Ten times a year we need the dark nose of a soft robot fox. It is what children look at and touch first.

- Seat: a flat oval on the front of a padded off-white felt muzzle, 34 mm wide and 16 mm high. It is a superellipse of exponent 2.6, so its shoulders are fuller than an ellipse's. Datum: the centre of that oval. Beyond it the muzzle curves away.
- The whole back of the part is bonded to the seat.
- It must give with the padding when a finger presses it, and have no corner that a fingernail can lift.
- It should look different in texture from the felt round it, and match the brown eyes.
- Indoor use; no load beyond a finger's rub.

A moulded nose would be a hard lump on a soft muzzle. A patch of brown ribbed fabric, 0.5 mm thick, bends with the padding, and its ribs set it off from the felt.

I cut it 33 × 15 mm, which leaves at least 0.5 mm of the flat seat showing all round. No edge then hangs over the curve, where it would start to lift. Two long shallow arcs form the top and bottom, and ends of 6 mm radius join them, so there is no corner to pick at.

The laser follows this outline without a die, which ten pieces a year would not pay for. The fabric's ribs run up and down, 1.5 mm apart.

The model, in build123d:

```python
"""Nose."""

from build123d import *

RIBBON = 0.5
NOSE = (33, 15)
RIBBON_PITCH = 1.5
RIBBON_GROOVE = (0.5, 0.1)
DOWN = (Align.CENTER, Align.CENTER, Align.MAX)
SIDES = (1, -1)


def ribbon_oval(length, width, end_radius):
    """Two long arcs joined by round ends."""
    with BuildPart() as patch:
        with BuildSketch():
            half, centre = width / 2, length / 2 - end_radius
            radius = (centre**2 + half**2 - end_radius**2) / (2 * (half - end_radius))
            x, y = centre * radius / (radius - end_radius), half - radius + (radius - half) * radius / (radius - end_radius)
            with BuildLine():
                for side in SIDES:
                    ThreePointArc((-x, side * y), (0, side * half), (x, side * y))
                    ThreePointArc((side * x, -y), (side * length / 2, 0), (side * x, y))
            make_face()
        extrude(amount=RIBBON)
        with Locations((0, 0, RIBBON)), GridLocations(RIBBON_PITCH, 0, int(length / RIBBON_PITCH) - 1, 1):  # the ribs of its weave
            Box(RIBBON_GROOVE[0], width + 1, RIBBON_GROOVE[1], align=DOWN, mode=Mode.SUBTRACT)
    return patch.part


result = ribbon_oval(*NOSE, 6)
```
